At each corner of a solar module's frame, two mitred hollow aluminium rails must be joined at a right angle by an insert that is pushed in along the chambers and never comes out. Each chamber is 9.2 mm wide and 22.7 mm deep, with 0.4 mm radii in its corners and anodised walls 1.4 mm thick, and its inner wall can be punched in locally, 20 to 32 mm from the chambers' outer corner; snow puts up to 1.15 kN through the corner in the depth direction, and the joint must also conduct from rail to rail for earthing. The line needs 2,000,000 a year, and sets no screws; the joints serve outdoors at -40 to +85 °C.

An L with 40 mm legs suits extrusion: the whole outline, ribs included, comes from the die, and a saw cuts it to 22.4 mm. That leaves 0.3 mm of play in the chamber's depth. Sharp sawn edges would foul the radii in the chamber's corners, which stand 0.09 mm out from the wall where the edges of a centred key pass. So the edges along the walls, across the tips and over the ribs' crests are broken by 0.4 mm, in straight cuts. The valleys lie 0.71 mm off the wall, clear of the radii, and stay as sawn. The material is 6061-T6, like metal on like metal, so damp corners don't corrode as a couple.

Each leg has five ribs, 0.8 mm high. They slope gently toward the tip and stand at 45° behind, so they go in more easily than they come out. The leg measures 9.29 mm over the ribs, 0.09 mm tight. On the ribbed side only 0.3 mm lands touch, so they cut the anodic layer and make contact. The valleys take the punched wall, which locks the key.

With 1.15 kN at a leg's tip, bending is 1150 x 40 / 710 mm³ = 65 MPa. Twist in the other leg gives about 46,000 N·mm / 420 mm³ = 110 MPa, against 138 in shear. The tips taper by 1.5 mm to find the chamber.

The model, in build123d:

```python
"""Corner key."""

from build123d import *

DEPTH = 35
GLASS_T = 3.2
FILM_T, BACKSHEET_T, SEAL_T = 0.5, 0.3, 0.6
RAIL_W = 12
RAIL_WALL = 1.4
LIP_T = 2.8
FLANGE_T = 2.4
RAIL_R = 0.4
KEY_LEG, KEY_PLAY, KEY_TIGHT, KEY_LEAD = 40, 0.15, 0.09, 1.5
KEY_RIBS, RIB_START, RIB_PITCH, RIB_H, RIB_LAND = 5, 15, 4, 0.8, 0.3
GLASS_Z = LIP_T + SEAL_T
CELL_Z = GLASS_Z + GLASS_T + FILM_T
BACK_Z = CELL_Z + FILM_T + BACKSHEET_T
SHELF_Z = BACK_Z + SEAL_T
CHAMBER_Z = SHELF_Z + RAIL_WALL
CHAMBER_W, CHAMBER_H = RAIL_W - 2 * RAIL_WALL, DEPTH - FLANGE_T - CHAMBER_Z
KEY_H, KEY_CREST = CHAMBER_H - 2 * KEY_PLAY, CHAMBER_W + KEY_TIGHT

root = KEY_CREST - RIB_H
leg = [(KEY_LEAD, 0), (KEY_LEG - 2 * KEY_LEAD, 0), (KEY_LEG, KEY_LEAD), (KEY_LEG, root)]
for rib in reversed(range(KEY_RIBS)):
    back = RIB_START + rib * RIB_PITCH
    leg += [(back + RIB_PITCH, root), (back + RIB_H + RIB_LAND, KEY_CREST), (back + RIB_H, KEY_CREST)]
leg += [(RIB_START, root)]
with BuildPart() as key:
    with BuildSketch():  # plain L over the crests, its sawn edges broken to pass the radii in the chambers' corners
        Polygon((0, 0), (KEY_LEG, 0), (KEY_LEG, KEY_CREST), (KEY_CREST, KEY_CREST), (KEY_CREST, KEY_LEG), (0, KEY_LEG), align=None)
    extrude(amount=KEY_H)
    chamfer(key.edges().filter_by(Axis.Z, reverse=True), RAIL_R)
    with BuildSketch():
        Polygon(*leg, (root, root), *[(y, x) for x, y in reversed(leg)], align=None)
    extrude(amount=KEY_H, mode=Mode.INTERSECT)

result = key.part
```
